Between an exoskeleton's ankle yoke and the first bearing of its roll joint there is a gap of 2 mm to fill. The part there must hold the bearing off the yoke and keep its grease in.

The shaft is 25.01 mm across and fixed to the yoke. The taper roller bearing is 25 x 47 x 15; on this side its inner ring has a face about 37 mm across. Its outer ring sits in the shank, whose flat face is level with the bearing and turns 12 degrees each way against the yoke. A lead-in opens its bore to 48 mm at that face.

The leg presses along the shaft, which rises at 40 degrees. With 2,000 N on the foot that makes 1.3 kN. Dust and floor dirt are close by. Ten a year are needed.

Two jobs give two thicknesses. The middle is the full 2 mm up to a diameter of 31 mm, so it touches only the bearing's inner ring, which stands still against the yoke. The ring's rounded corner leaves 215 mm² to press on, and 1,300 N on that is 6 MPa.

From there out to 52 mm the disc is 1.6 mm thick. It covers the 47 mm bearing bore and leaves a gap of 0.4 mm to the turning shank: close enough to hold grease, with nothing to rub. A disc of 48 mm would end level with the bore's 48 mm mouth: none of the shank's flat face would lie over it, and dust would have only an edge to pass. At 52 mm, 2 mm of flat face lies over it all round, and the gap is packed with grease to catch the dirt.

It is turned from 42CrMo4, parted off and faced to thickness, since that thickness sets the bearing's place. The bore is 25.1 mm and slips over the shaft. It stays bare steel.

The model, in FreeCAD:

```python
"""Roll shield. Spaces the near bearing off the yoke, and keeps its grease in.

z runs along the roll axis from the ankle's centre: the yoke's face lies at 120, the bearing's at 122."""

import FreeCAD as App
import Part
from FreeCAD import Vector

ROLL_NEAR = 122
CROWN = (102, 120)

height = ROLL_NEAR - CROWN[1]
base = Vector(0, 0, CROWN[1])

# The rim reaches 2 past the bore's mouth of 48, under the shank's flat face
rim = Part.makeCylinder(52 / 2, height - 0.4, base)
lip = Part.makeCylinder(31 / 2, height, base)
bore = Part.makeCylinder(25.1 / 2, height + 2, base - Vector(0, 0, 1))

shield = rim.fuse(lip).cut(bore).removeSplitter()

result = shield
Part.show(result)
```
